- Two of these stand upright in a drone's nose and carry a small tilting camera between them.
- Datum: y along the frame, nose negative; height from the lower deck's upper face; mm.
- Lower deck: 2 mm thick, slots 2.2 wide and 6.5 long at y = -86 and -71.
- Upper deck: underside at height 28, 2 mm thick, the same slot at y = -76, and a notch open to the nose that ends at y = -86.2.
- Camera pivot at y = -91, height 14. A soft holder's hub turns in this plate, and the head of the M2 screw, 3.8 mm across, must bear on its outer face.
- The holder has a 2.2 mm peg 5.5 mm behind the pivot. It swings down from level by 35° and must stop at both ends.
- 6,000 a year.

The plate has to locate itself between two decks without screws of its own. It is routed from 2 mm phenolic laminate, with two tabs below, one above, and a horn that enters the upper deck's notch. When the decks are screwed together it can't leave. At each tab's root a 1.1 mm radius relief gives the cutter room, so the shoulders sit flat on the deck.

The pivot hole is 3.2 mm, smaller than the 3.8 mm screw head, so the screw clamps against the plate and locks the tilt.

The peg runs in an arc slot 2.5 mm wide. Its 0.15 mm of play on each side is worth 1.6° at 5.5 mm radius, so I shorten the arc by that much at each end and the stops fall at 0 and 35°.

The back edge is cut away between the decks. Two spare 2.2 mm holes are drilled beside the pivot.

CAD program (FreeCAD, mm):

```python
"""Camera plate. Lies flat: its x is the frame's y, its y the height over the bottom plate."""

import math
import FreeCAD as App
import Part
from FreeCAD import Vector

m2_clear = 2.2
plate_t, gap = 2, 28
nose_y = -92
cheek_front = [(-92.5, 0), (-103, 13), (nose_y, gap + plate_t)]
cheek_back = [(-69, gap), (-69, 25), (-83, 22), (-83, 18), (-77, 10), (-64, 6), (-64, 0)]
horn_back, upper_tabs, lower_tabs, tab_w = -87, (-76,), (-86, -71), 5
pivot, pivot_d = (-91, 14), 3.2  # smaller than an M2 cap head (3.8), so that the head bears on the plate
tilt_range, tilt_r, tilt_slot, tilt_peg = 35, 5.5, 2.5, 2.2
tilt_play = math.degrees((tilt_slot - tilt_peg) / 2 / tilt_r)
spare_holes = [(-89.5, 20.5), (-86.5, 7)]
relief = 1.1


def rounded(before, point, after, radius):
    """The start, middle and end of the arc that rounds the corner at point."""
    corner = Vector(*point)
    u = (Vector(*before) - corner).normalize()
    v = (Vector(*after) - corner).normalize()
    half = u.getAngle(v) / 2
    reach = radius / math.tan(half)
    middle = corner + (u + v).normalize() * (radius / math.sin(half) - radius)
    return [corner + u * reach, middle, corner + v * reach]


def room(x, level, side):
    """Half a circle into the plate; side is 1 on the upper edge, -1 on the lower one."""
    return [Vector(x - side * relief, level), Vector(x, level - side * relief), Vector(x + side * relief, level)]


def tab(y, level, side):
    """A tab with room for the cutter at its roots."""
    root = side * (tab_w / 2 + relief)
    top = level + side * plate_t
    return [
        room(y - root, level, side),
        [Vector(y - side * tab_w / 2, top)],
        [Vector(y + side * tab_w / 2, top)],
        room(y + root, level, side),
    ]


def outline_face(corners):
    """A face through the corners, each a single point or the three points of an arc."""
    edges = []
    for corner, following in zip(corners, corners[1:] + corners[:1]):
        if len(corner) == 3:
            edges.append(Part.Arc(*corner).toShape())
        if corner[-1].distanceToPoint(following[0]) > 1e-6:
            edges.append(Part.LineSegment(corner[-1], following[0]).toShape())
    return Part.Face(Part.Wire(edges))


def swing(radius, angle):
    """The point at this radius and angle around the pivot."""
    a = math.radians(angle)
    return Vector(pivot[0] + radius * math.cos(a), pivot[1] + radius * math.sin(a))


foot, tip, head = cheek_front
corners = [[Vector(*foot)], rounded(foot, tip, head, 8), [Vector(*head)], [Vector(horn_back, head[1])]]
corners.append(room(horn_back + relief, gap, 1))
for y in upper_tabs:
    corners += tab(y, gap, 1)
corners.append([Vector(*cheek_back[0])])
for before, point, after in zip(cheek_back, cheek_back[1:], cheek_back[2:]):
    corners.append(rounded(before, point, after, 2))
corners.append([Vector(*cheek_back[-1])])
for y in reversed(lower_tabs):
    corners += tab(y, 0, -1)
plate = outline_face(corners).extrude(Vector(0, 0, plate_t))

# tilt slot, an arc around the pivot with round ends
low, high = tilt_play - tilt_range, -tilt_play
inner, outer = tilt_r - tilt_slot / 2, tilt_r + tilt_slot / 2
low_end = swing(tilt_r, low) + Vector(math.sin(math.radians(low)), -math.cos(math.radians(low))) * (tilt_slot / 2)
high_end = swing(tilt_r, high) + Vector(-math.sin(math.radians(high)), math.cos(math.radians(high))) * (tilt_slot / 2)
slot = outline_face([
    [swing(outer, low), swing(outer, (low + high) / 2), swing(outer, high)],
    [swing(outer, high), high_end, swing(inner, high)],
    [swing(inner, high), swing(inner, (low + high) / 2), swing(inner, low)],
    [swing(inner, low), low_end, swing(outer, low)],
])
slot.translate(Vector(0, 0, -1))

cuts = [slot.extrude(Vector(0, 0, plate_t + 2))]
cuts.append(Part.makeCylinder(pivot_d / 2, plate_t + 2, Vector(*pivot, -1)))
for x, y in spare_holes:
    cuts.append(Part.makeCylinder(m2_clear / 2, plate_t + 2, Vector(x, y, -1)))

result = plate.cut(cuts)
Part.show(result)
```
